- Cross beam of a stone router's gantry; 120 a year.
- Datum: middle of the underside; x along, y forward, z up.
- Columns at x ±875. Welded pads 11.5 thick take M12 bolts from below at x ±690 and ±962, y ±45. Cables rise at x ±875 and cross to the other column.
- Front: two welded rail seats, 1760 × 40, at z 35 and 215. Top: a welded rack seat.
- End plates, 8 thick, finish at x ±1014.
- Back, M5: cover strip at z 192, five at 485 pitch; cable shelf at z 37, x −940, −400, 140, 680. Oil pump, M6: x 848 and 952, z 162. Oil manifold, M5: x 741 and 795, z 163; two oil lines and the pump's lead, each 4 mm, enter at x 768, z 105. Access plate, M5: x −90 and 78, z 70 and 122, over a cable hole at x −6, z 96. Earth screw, M5: x 690, z 100. Welding vent, M5: x −690, z 135.
- Top, M5 for switch targets: x 761, 779, −475, −493, y −39.
- Loads: 99 kg head anywhere within x ±650; 290 N at the tool, 616 below mid-height.
- Spray outside.

Stiffness matters more than strength here, in bending and in twist, so the beam is a closed section: S235 tube, 250 × 150 × 8, sawn to 2012 mm.

- Bending: I is about 49 × 10⁶ mm⁴. The 99 kg head at mid-span sags it by 970 × 1750³ / (48 × 210,000 × 49 × 10⁶) = 0.01 mm.
- Twist: 290 N × 0.616 m = 179 N m. A closed tube turns so little that the tool moves about 0.01 mm; an open channel would turn many times more.
- The 250 mm height carries both rail seats on one wall.

The inside serves as the cable duct, with chamfered 25 mm holes over the columns and one in the back for drawing cables through. The cables bend over the inner rims, which chamfers on the outer face alone would leave sharp, so these get a 1 mm chamfer too, with a back-deburring tool, before any cable is drawn in. The three 4 mm lines fill only 15% of their 18 mm hole, and the rest would let spray into the duct, so it is packed with neutral-cure silicone, which doesn't attack the steel, once they are laid; to change a line, the silicone is cut out and renewed. The 8 mm wall takes M5 and M6 threads directly and lengthens the M12 threads in the pads. The vent at x −690 is drilled before the end plates are welded on, as the tube would otherwise be sealed and its hot air would blow out the last seam; a screw plugs it once the beam is cold. All other holes are drilled in a jig after welding, so that distortion doesn't shift them.

The part in OpenSCAD (millimetres):

```openscad
// Beam tube.

$fn = 96;
eps = 0.01;

BOTH = [-1, 1];
SIDES = [0, 180];  // the left half of the machine is the right half turned round

// Directions, as rotations of the z axis
UP = [0, 0, 0];
DOWN = [180, 0, 0];
INWARD = [-90, 0, 0];  // from the back face, along +y

function row(count, pitch, centre = 0) =
    [for (i = [0 : count - 1]) centre + (i - (count - 1) / 2) * pitch];

X_TRAVEL = 1300;
X_DOG_HOLES = [[-35, 0, 0], [-17, 0, 0]];
SENSOR_LEAD = 3;
COLUMN_X = 875;
CAP_BOLTS = [for (x = [-185, 87], s = BOTH) [x, s * 45, 0]];
CABLE_WAY = 25;
BEAM_HALF = 1006;
BEAM_D = 150;
BEAM_H = 250;
BEAM_WALL = 8;
BEAM_BACK = -BEAM_D / 2;
STRIP_HOLES = [for (x = row(5, 485)) [x, BEAM_BACK, 192]];
SHELF_HOLES = [for (x = row(4, 540, -130)) [x, BEAM_BACK, 37]];
PUMP_AT = [900, BEAM_BACK, 142];
PUMP_HOLES = [for (s = BOTH) [s * 52, 0, 20]];
ACCESS_AT = [-6, BEAM_BACK, 96];
ACCESS_HOLES = [for (a = BOTH, b = BOTH) [a * 84, 0, b * 26]];
MANIFOLD_AT = [768, BEAM_BACK, 163];
MANIFOLD_HOLES = [for (s = BOTH) [s * 27, 0, 0]];
OIL_HOLE = [768, BEAM_BACK, 105];
BEAM_VENTS = [[-690, BEAM_BACK, 135]];  // plugged after welding
X_DOG_Y = -39;
X_SENSOR_X = 143;
BEAM_EARTH = [690, BEAM_BACK, 100];

module holes(points, way, d, depth) {
    for (p = points)
        translate(p) rotate(way)
            translate([0, 0, -eps]) cylinder(d = d, h = depth + 2 * eps);
}

module rounded_rectangle(size, r) {
    offset(r = r) offset(delta = -r) square(size, center = true);
}

// A cold-formed hollow section, EN 10219.
module tube(width, height, wall) {
    difference() {
        rounded_rectangle([width, height], 2 * wall);
        rounded_rectangle([width - 2 * wall, height - 2 * wall], wall);
    }
}

module cable_way(at, way, d, depth) {
    holes([at], way, d, depth);
    translate(at) rotate(way) {
        translate([0, 0, -eps])
            cylinder(d1 = d + 3 + 2 * eps, d2 = d, h = 1.5 + eps);
        // the cables bend over the inner rim
        translate([0, 0, depth - 1])
            cylinder(d1 = d, d2 = d + 2 + 2 * eps, h = 1 + eps);
    }
}

difference() {
    translate([0, 0, BEAM_H / 2]) rotate([90, 0, 90])
        linear_extrude(height = 2 * BEAM_HALF, center = true)
            tube(BEAM_D, BEAM_H, BEAM_WALL);

    // feet
    for (side = SIDES)
        rotate([0, 0, side]) translate([COLUMN_X, 0, 0]) {
            holes(CAP_BOLTS, UP, 12, BEAM_WALL);
            cable_way([0, 0, 0], UP, CABLE_WAY, BEAM_WALL);
        }

    // dogs
    for (i = [0, 1])
        translate([[1, -1][i] * (X_TRAVEL / 2 + SENSOR_LEAD) + X_SENSOR_X, X_DOG_Y, BEAM_H])
            rotate([0, 0, SIDES[i]])
                holes(X_DOG_HOLES, DOWN, 5, BEAM_WALL);

    // back
    holes(concat(STRIP_HOLES, SHELF_HOLES, BEAM_VENTS, [BEAM_EARTH]), INWARD, 5, BEAM_WALL);
    translate(MANIFOLD_AT) holes(MANIFOLD_HOLES, INWARD, 5, BEAM_WALL);
    translate(PUMP_AT) holes(PUMP_HOLES, INWARD, 6, BEAM_WALL);
    cable_way(OIL_HOLE, INWARD, 18, BEAM_WALL);  // packed with silicone once the lines are laid
    cable_way(ACCESS_AT, INWARD, CABLE_WAY, BEAM_WALL);
    translate(ACCESS_AT) holes(ACCESS_HOLES, INWARD, 5, BEAM_WALL);
}
```
